Lid of a grease-filled gear housing.

Datum: gear axis; z = 0 on the housing's face; x and y in mm.
- Housing: face about 244 mm across, with room for 254; bore 208 mm and 5 deep, O-ring groove from 212 to 219 mm, eight M6 threads at 114 mm radius from 22.5 degrees
- Below: screw heads up to z = −5. Sixteen M12 heads, 10 mm key, turn past at 61 mm radius and must be reachable for checks
- A 50 mm spindle passes through and floats 0.5 mm each way. Its 92 mm head rests on the lid under four M6 shoulder screws at 39 mm radius (0, 105, 180, 270 degrees), which reach 11 mm below the lid's top
- On top: hose guard, M6 at (−56, 78), (−20, 78); lubricator, M5 at (−29, −92), (−15, −92); grease fittings, M6 at (14, −96), (−90, −30)
- Inside pressure: 0.5 bar
- 250 a year

Half a bar under the lid is under 2 kN, so the threads set the thickness. The shoulder screws need 11 mm of steel. I make the rim 8 mm and add a 3 mm spigot, which gives 11 mm at every tapped hole and still clears the screw heads below by 2 mm. The spigot is 207.9 mm and centres the lid in its bore.

The blank is a laser-cut disc of S355, turned to 242 mm, then drilled and tapped. The rim covers the O-ring groove and leaves 7 mm outside the screws' centres.

The middle hole is 52 mm, so the floating spindle never touches it. A recess of 58.5 × 1.5 mm round it holds an O-ring under the spindle's head. An M20 × 1.5 plug hole at (−62, 0) lies over the circle of the M12 screws, and the 10 mm key passes through it to each as it comes round.

The model, in CadQuery:

```python
"""Top cover."""

import math
import cadquery as cq

SLIP = 0.1  # off a pilot
FLOAT = 0.5  # each way, for pieces that must find their own place
LEAD_IN = 0.5
CLEAR = {5: 5.5, 6: 6.6, 8: 9, 10: 11, 12: 13.5}


def polar(radius, *angles):
    return [(radius * math.cos(math.radians(a)), radius * math.sin(math.radians(a))) for a in angles]


def ring_of(radius, count, first=0.0):
    return polar(radius, *(first + 360 * k / count for k in range(count)))


PILOT_D = 208
SPINDLE_SEAL = (58.5, 1.5)
COVER_R, COVER_T = 121, 8
COVER_SCREWS = ring_of(114, 8, 22.5)
INSPECTION_AT, INSPECTION_THREAD = (-62, 0), 20
GREASER_AT = (-22, -84)
GREASER_HOLES = [(-7, -8), (7, -8)]
GREASER_SCREWS = [(GREASER_AT[0] + x, GREASER_AT[1] + y) for x, y in GREASER_HOLES]
GREASE_PORTS = [(14, -96), (-90, -30)]
FENDER_X = -38
FENDER_SCREWS = [(FENDER_X + dx, 78) for dx in (-18, 18)]
SPINDLE_D = 50
SPINDLE_TURN, SPINDLE_CIRCLE, SPINDLE_ANGLES = 90, 39, (15, 90, 180, 270)  # one screw is out of step, so that the spindle fits one way only
SPINDLE_TAPS = polar(SPINDLE_CIRCLE, *(a + SPINDLE_TURN for a in SPINDLE_ANGLES))

pilot, hole = PILOT_D - SLIP, SPINDLE_D + 4 * FLOAT
cover = (
    cq.Workplane("XY")
    .circle(COVER_R)
    .extrude(COVER_T)
    .faces(">Z")
    .edges()
    .chamfer(2)
    .union(cq.Workplane("XY").circle(pilot / 2).extrude(-3))
    .faces(">Z")
    .workplane(origin=(0, 0, COVER_T))
    .cboreHole(hole, *SPINDLE_SEAL)
    .faces("<Z")
    .edges()
    .chamfer(LEAD_IN)
)
for points, d in (
    (COVER_SCREWS, CLEAR[6]),
    (SPINDLE_TAPS + FENDER_SCREWS + GREASE_PORTS, 6),
    (GREASER_SCREWS, 5),
    ([INSPECTION_AT], INSPECTION_THREAD),
):
    cover = cover.faces(">Z").workplane(origin=(0, 0, COVER_T)).pushPoints(points).hole(d)

result = cover
```
